A robot's floor track weighs about 830 kg complete and is slung from a crane when it is installed. Two of these parts, on one side of its middle, give some of the slings a hold.
- Each stands on a flat steel cross bearer and is welded to it.
- Load: to be safe, count the whole weight on the pair, so 4.1 kN each, pulled straight up from a spreader.
- A hook or shackle up to 35 mm thick must pass through.
- Room above the bearer: a gap 23 mm wide between a sheet cover and some levelling screws. The carriage later passes 145 mm above the bearer, and the part stays in place.
- 400 a year.

Only 23 mm is free sideways, so the eye is a flat plate on edge, 15 mm thick. S355 welds well, and the laser cuts the whole outline and the hole at once.

The hole is 40 mm, for the 35 mm hook. The ring round it is 72 mm across, which leaves 16 mm of steel all round. Its centre stands 100 mm above the bearer, so the top is at 136 mm and the carriage clears it by 9 mm.

A neck 40 mm wide leads down to the weld. At 4.1 kN it carries 4,100 / (40 x 15) = 7 MPa, and the ring beside the hole 4,100 / (32 x 15) = 9 MPa.

The plate is thick for such stresses because a sling is never quite upright, and a sideways pull bends it the weak way. The spreader is still needed.

The model, in build123d:

```python
"""Lifting eye, drawn lying flat: the ring's centre is over the origin, x points up, and the bearer's top is at x = -100.

SLEEPER_TOP and EYE_Z are the heights of the bearer's top and of the ring's centre above the floor.
"""

from build123d import *

SLEEPER_TOP = 40
EYE = (72, 40, 15)
EYE_Z = 140
HERE = Location()
ABOVE = (Align.CENTER, Align.CENTER, Align.MIN)
CUT = Mode.SUBTRACT


def both(size):
    return (-size / 2, size / 2)


def sunk(places, depth):
    return [p * Pos(0, 0, -depth) for p in places]


def disc(d, z0, z1, place=HERE, mode=Mode.ADD):
    with Locations(*sunk(place if isinstance(place, list) else [place], -min(z0, z1))):
        Cylinder(d / 2, abs(z1 - z0), align=ABOVE, mode=mode)


def block(xs, ys, zs, place=HERE, mode=Mode.ADD):
    with Locations(*(p * Pos(min(xs), min(ys), min(zs)) for p in (place if isinstance(place, list) else [place]))):
        Box(*(abs(b - a) for a, b in (xs, ys, zs)), align=(Align.MIN,) * 3, mode=mode)


outside, hole, t = EYE
with BuildPart() as part:
    disc(outside, 0, t)
    block((SLEEPER_TOP - EYE_Z, 0), both(hole), (0, t))
    disc(hole, 0, t, mode=CUT)

result = part.part
```
